A servo motor's rotor carries four rows of magnets on one shaft, each row on its own carrier. The carrier positions the magnets, passes on their torque and closes the magnetic circuit.

- Shaft seat: 34.05 mm. One key for all rows, 10 mm wide, its top 20 mm from the axis; its ends are round, and at least 14.6 mm of its straight flanks lies in each row.
- Magnets: eight per row, 20 mm wide, 25.4 mm long, 28.55 mm inside radius, about 1 T at the face. They are glued on.
- From front to rear the rows stand at −5.625°, +1.875°, +5.625° and −1.875° to the key.
- All four carriers should be the same part.
- Torque: 12.2 N m per row at peak. Speed: 4000 rpm, so the set must be balanced.
- 12,000 a year.

The shape is constant along its length and magnetic, and 12,000 a year pay for a press tool. I press and sinter it in steel, 25.4 mm long, and grind only the bore. That is 34.025 mm, 0.025 mm tight on the shaft.

Two keyways, 97.5° apart, solve the skew. One lies 1.875° off a magnet's centre, the other 5.625°. Turning the sleeve over reverses the sign, so one part gives all four positions. The unused keyways of the end rows nearly balance those of the middle rows.

Ribs 1 mm high leave seats 20.2 mm wide, which place the magnets for gluing. Above a keyway 8.2 mm of steel remains. Half a magnet's flux through it gives 10 × 1 / 8.2 = 1.2 T, which the steel carries.

At peak the key presses with about 660 N on 14.6 × 3 = 44 mm², or 15 MPa. Lead-ins at both ends of the bore allow assembly either way round.

CAD program (build123d, mm):

```python
"""Rotor sleeve."""

from math import hypot
from build123d import *

LEAD_IN = 0.5
SLEEVE_SEAT_D = 34
ROTOR_KEY = (10, 8, 90)
POLES = 8
MAGNET_L = 25.4
MAGNET_W = 20
SKEW_STEP = 3.75  # a quarter of the 15 degree cogging period
SLEEVE_D = 57
SLEEVE_RIB_H = 1
MAGNET_PLAY = 0.2
SHRINK, SLEEVE_TIGHT = 0.05, 0.025  # what the shaft's seat measures over 34 mm, and how tight the sleeve is on it
PUNCH_R = 0.3


def turned(*corners):
    """A half section for a revolve about Z, from corners (radius, z) or (radius, z, fillet)."""
    with BuildSketch(Plane.XZ, mode=Mode.PRIVATE) as section:
        Polygon(*[corner[:2] for corner in corners], align=None)
        for *place, radius in (corner for corner in corners if len(corner) == 3):
            fillet(section.vertices().sort_by_distance(place)[0], radius)
    return section.sketch


SLEEVE_BORE = SLEEVE_SEAT_D + SHRINK - SLEEVE_TIGHT
SLEEVE_KEYWAY = (SLEEVE_SEAT_D / 2 + 3.3, ROTOR_KEY[0] + 0.06, 0.4)


def sleeve_outline():
    """Eight seats for magnets, between ribs."""
    with BuildSketch(mode=Mode.PRIVATE) as outline:
        Circle(SLEEVE_D / 2 + SLEEVE_RIB_H)
        with PolarLocations(SLEEVE_D / 2, POLES):
            Rectangle(MAGNET_W / 2, MAGNET_W + MAGNET_PLAY, mode=Mode.SUBTRACT)
        Circle(SLEEVE_D / 2)
        fillet(outline.vertices().filter_by(lambda v: hypot(v.X, v.Y) > SLEEVE_D / 2 + 0.1), PUNCH_R)
    return outline.sketch


def sleeve_opening(bore):
    """Two keyways, two poles apart, lie off their poles by half a skew step and by one and a half; with the sleeve either way round they give all four rows."""
    top, width, radius = SLEEVE_KEYWAY
    with BuildSketch(mode=Mode.PRIVATE) as opening:
        Circle(bore / 2)
        with Locations(Rot(Z=90 - SKEW_STEP / 2), Rot(Z=180 + 1.5 * SKEW_STEP)):
            RectangleRounded(top, width, radius, align=(Align.MIN, Align.CENTER))
    return opening.sketch


bore = SLEEVE_BORE / 2
with BuildPart() as sleeve:
    extrude(sleeve_outline() - sleeve_opening(SLEEVE_BORE), MAGNET_L)
    revolve(turned((0, 0), (bore + LEAD_IN, 0), (bore - LEAD_IN, 2 * LEAD_IN), (bore - LEAD_IN, MAGNET_L - 2 * LEAD_IN), (bore + LEAD_IN, MAGNET_L), (0, MAGNET_L)),
            Axis.Z, mode=Mode.SUBTRACT)

result = sleeve.part
```
